Each of two clamp studs on a syringe pump needs a firm foot between the pump's front plates. The pump is built 300 times a year, so 600 feet are needed, without tooling.
- The plates face each other 14 mm apart. Each is 9.5 to 10.5 mm thick with its outer face fixed, so the gap varies from 13 to 15 mm.
- Both plates have a window 10.8 mm high at the same height. The rear one is 9.6 mm wide, the front one 11.2 mm.
- The foot goes in from the front before the front plate is fitted. Centred in the gap, it must not stick out of either plate.
- An M4 stud stands upright in it, 1 mm ahead of the gap's middle, and is secured with a lock nut from below.
- The stud pulls up with at most 250 N.
- Fitting it the wrong way round must be impossible.

The windows can hold the foot by themselves, so it is a block with a tab at each end and needs no screws into the plates. The stud's pull presses the tabs against the windows' upper edges.

I laser it flat from 10 mm acrylic, then drill and tap M4 right through. Taken as a beam across 24 mm, from the middle of one plate to the other, it sees about 250 x 24/4 / (12 x 10²/6) = 7.5 MPa at the stud, where the block is 16 mm wide less the hole.

The block is 12.7 mm long between its shoulders and fits the narrowest gap with 0.3 mm to spare. With the block centred, the tabs end 0.3 mm inside the plates' outer faces. The front tab is 10.6 mm wide and the rear one 9 mm. The wide tab won't enter the rear window, so the stud's 1 mm offset always points forward. Corners of 0.8 mm are taken off to lead the tabs in.

The model, in build123d:

```python
"""Stud anchor."""

from build123d import *

SHEET = 10
SHEET_BAND = 0.5  # the cast acrylic is bought graded to plus or minus this
BASE_LENGTH = 171
FRONT_GAP = 14
FLANGE_SLOT = 3  # between the rear plate and the clamp on the studs: for drawing in, the syringe barrel's flange goes here and bears on the rear plate
ANCHOR_WIDTH = 16
FRONT_TAB = 10.6
REAR_TAB = 9  # narrower, so that an anchor goes in one way round only
TAB_PLAY = 0.3
TAB_LEAD = 0.8
END_PLATE_X = BASE_LENGTH + SHEET + FRONT_GAP
ANCHOR_X = END_PLATE_X - FRONT_GAP / 2
STUD_X = BASE_LENGTH + SHEET + FLANGE_SLOT + SHEET / 2


def anchor_blank():
    """Its shoulders go between the front plates at their thickest."""
    reach = FRONT_GAP / 2 + SHEET - TAB_PLAY
    with BuildSketch() as blank:
        Rectangle(reach, FRONT_TAB, align=(Align.MIN, Align.CENTER))
        Rectangle(reach, REAR_TAB, align=(Align.MAX, Align.CENTER))
        ends = blank.vertices().group_by(Axis.X)
        chamfer(ends[0] + ends[-1], TAB_LEAD)
        Rectangle(FRONT_GAP - 2 * SHEET_BAND - TAB_PLAY, ANCHOR_WIDTH)
    return blank.sketch


with BuildPart() as block:
    extrude(anchor_blank(), SHEET)
    with Locations((STUD_X - ANCHOR_X, 0)):
        Hole(4 / 2)  # M4

result = block.part
```
